The current dial of a plasma cutter is an ABS knob on a potentiometer's shaft. This part sits inside the knob and joins it firmly to the shaft. Distances count forward from the front panel.

- Shaft: 6 mm in diameter, ending at 15 mm. From 4 mm to its end it has a flat, 1.5 mm from the axis.
- The knob is moulded round this part. The hollow in the knob is 18.4 mm wide and ends at 15 mm, and the plastic hub must fit in it too.
- A 3.4 mm hole in the knob's side, 11 mm from the panel, gives access for a tool.
- The knob turns through 300° against 10 N mm of friction, and users will also twist it against the end stops.
- It must come off for service and go back in the same position.
- 4,000 a year.

The knob must be removable, so a set screw holds it on the shaft's flat. A thread cut in ABS would soon strip or creep, so this bush provides it in metal. C360 brass turns and taps quickly, and the piece is drilled, knurled and parted off from bar. The knurl gives the moulded hub its grip.

The bore is 6.1 mm, a sliding fit on the shaft. With 12 mm outside, the wall is 2.95 mm, which gives the M3 thread almost six turns of 0.5 mm. It also leaves 3.2 mm all round in the knob's hollow for the plastic hub and a gap.

The bush is 8 mm long and lies between 7 and 15 mm from the panel, wholly over the shaft's flat. The threaded hole is at half its length, in line with the knob's access hole, and goes through one wall only. The screw on the flat also sets the pointer's position whenever the knob is refitted.

The model, in CadQuery:

```python
"""Dial bush, for a 6 mm shaft with a flat; z = 0 is the set screw's axis.

The outside is drawn plain; it must be knurled when the bush is turned.
"""

import cadquery as cq

DIAL_BORE = 6.1
DIAL_BUSH_D = 12
DIAL_BUSH_L = 8

screw_hole = cq.Workplane("XZ").circle(3 / 2).extrude(DIAL_BUSH_D)  # M3

result = (
    cq.Workplane("XY")
    .cylinder(DIAL_BUSH_L, DIAL_BUSH_D / 2)
    .faces(">Z")
    .workplane()
    .hole(DIAL_BORE)
    .cut(screw_hole)
)
```
